Needed: 5,000 a year of the part that shuts the front bearing into a small mirror motor. Measure forward from the bearing's front face.

- The bearing's outer ring is Ø9 outside and Ø7.6 inside. Within Ø7.6 lie its shield and the turning inner ring, which must not be touched.
- In a shock the bearing pushes forward with 25 N.
- The steel motor body has a Ø12.5 H5 recess round the bearing. Its floor lies 0.2 mm behind the datum, and the body's nose ends 1.8 mm ahead of it.
- A sleeve with a Ø16.5 bore surrounds the nose.
- The mirror clamp turns from 3.2 mm onward.
- Whoever fits the mirror needs a mark, visible from the front, on the side opposite the connector.

The ring must hold the bearing without play, so it has to land on the bearing and nowhere else. Its Ø12.52 spigot is a press fit in the Ø12.5 recess. It is 2 mm long, which leaves the Ø15 flange 0.2 mm clear of the nose when the spigot's end is home. The Ø7.6 bore lets that end bear on the outer ring only.

The flange is 1 mm thick, so the whole ring ends 3 mm ahead of the bearing, 0.2 mm short of the mirror clamp. The bore opens to Ø8.5 at the front, 1.2 mm deep. A milled notch of the same depth, 2.2 mm wide and reaching 5.4 mm from the axis, is the mark.

It is turned from free-cutting steel, the spigot is ground for its fit, and the ring is nickel plated.

The model, in CadQuery:

```python
"""Front ring. Origin: the middle of the lip that the bearing lies against."""

import cadquery as cq

LEAD_IN = 0.3
OUTER_RING_D = 7.6
NOSE_BORE_D = 12.5
FRONT_RING_D, FRONT_RING_T, FRONT_RING_CHAMFER = 15, 1, 0.6
SPIGOT_D, SPIGOT_L = NOSE_BORE_D + 0.02, 2  # press fit
MOUTH_D, MOUTH_DEPTH = 8.5, 1.2
LIP_D = OUTER_RING_D  # bears on the outer ring only
NOTCH_W, NOTCH_REACH = 2.2, 5.4  # opposite the connector, which lies toward +x

ring = (
    cq.Workplane("XY")
    .circle(SPIGOT_D / 2)
    .extrude(SPIGOT_L)
    .faces("<Z")
    .edges()
    .chamfer(LEAD_IN)
    .faces(">Z")
    .workplane()
    .circle(FRONT_RING_D / 2)
    .extrude(FRONT_RING_T)
    .faces(">Z")
    .edges()
    .chamfer(FRONT_RING_CHAMFER)
    .faces(">Z")
    .workplane()
    .cboreHole(LIP_D, MOUTH_D, MOUTH_DEPTH)
    .faces(">Z")
    .edges(cq.selectors.RadiusNthSelector(0))
    .chamfer(LEAD_IN)
    .faces(">Z")
    .workplane()
    .center(-NOTCH_REACH / 2, 0)
    .slot2D(NOTCH_REACH, NOTCH_W)
    .cutBlind(-MOUTH_DEPTH)
)

result = ring
```
